Two upright masts guide the lifting column of a rehabilitation robot, and this part joins them to the base. Datum is the point midway between the masts, x forward.

- Masts: mild steel tube, 101.6 mm fore and aft by 50.8 mm wide, centred 100 mm to each side at x = 0.
- Base: two flat steel beds, 88.9 mm wide, centred 100 mm to each side and running from x = -99 to 180 mm. Each has four tapped M12 holes, at x = -74.5 and 100.5 mm, 22 mm to either side of the bed's centre line.

The patient hangs ahead of the masts, so they pull forward with 2 kNm in all. The vertical load goes elsewhere. The masts' rail seats are machined as one unit before it goes on the base, and the unit must come off again. Fifty a year, indoors, painted.

Since both masts are machined as one unit, a single plate carries both and keeps their spacing. It is laser-cut from S235, which welds to the tubes.

The plate is 219 × 289 mm. It reaches 22 mm past the bolt rows and out to the beds' outer edges. Eight 13.5 mm holes match the M12 threads.

The forward pull lifts the rear row: 2,000 Nm / 0.175 m = 11.4 kN, or 2.9 kN a screw. That row lies 24 mm behind the masts' rear faces, which leaves room for the washers and a weld all round the tubes. The plate bends over that distance. Counting only an 88.9 mm strip behind each mast, 15.88 mm of thickness gives a section modulus of 7,500 mm³ in all, so 11,400 × 24 / 7,500 = 36 MPa. The front row takes the same force as a push, 50 mm ahead of the masts' front faces, and there the same strips see 11,400 × 50 / 7,500 = 76 MPa. That is a third of S235's yield point of 235 MPa, and the strips give only 0.04 mm over those 50 mm, so the plate also stays stiff under the masts. The corners have a 12 mm radius.

The model, in build123d:

```python
"""Mast foot. x = 0 lies 155.5 mm ahead of the point midway between the masts, and z = 0 is the underside."""

from build123d import *

CLEAR = {3: 3.4, 4: 4.5, 5: 5.5, 6: 6.6, 8: 9, 10: 11, 12: 13.5, 14: 17, 16: 18}
MAST_Z = 100
RAIL_PLATE_T = 15.88
MAST_HEEL, MAST_TOE, MAST_FOOT_T, BED_W = -230, -55, RAIL_PLATE_T, 88.9
MAST_BOLTS = [(x, z) for x in (MAST_HEEL, MAST_TOE) for z in (-22, 22)]


class Block(BasePartObject):
    """A box between limits; a single number is a size about zero."""

    def __init__(self, x, y, z, mode=Mode.ADD):
        spans = [(-v / 2, v / 2) if isinstance(v, (int, float)) else v for v in (x, y, z)]
        super().__init__(Solid.make_box(*(b - a for a, b in spans), Plane(origin=tuple(a for a, _ in spans))), mode=mode)


with BuildPart() as part:
    Block((MAST_HEEL - 22, MAST_TOE + 22), 2 * MAST_Z + BED_W, (0, MAST_FOOT_T))
    fillet(part.edges().filter_by(Axis.Z), 12)
    with Locations([(x, side * MAST_Z + z) for x, z in MAST_BOLTS for side in (-1, 1)]):
        Hole(CLEAR[12] / 2)

result = part.part
```
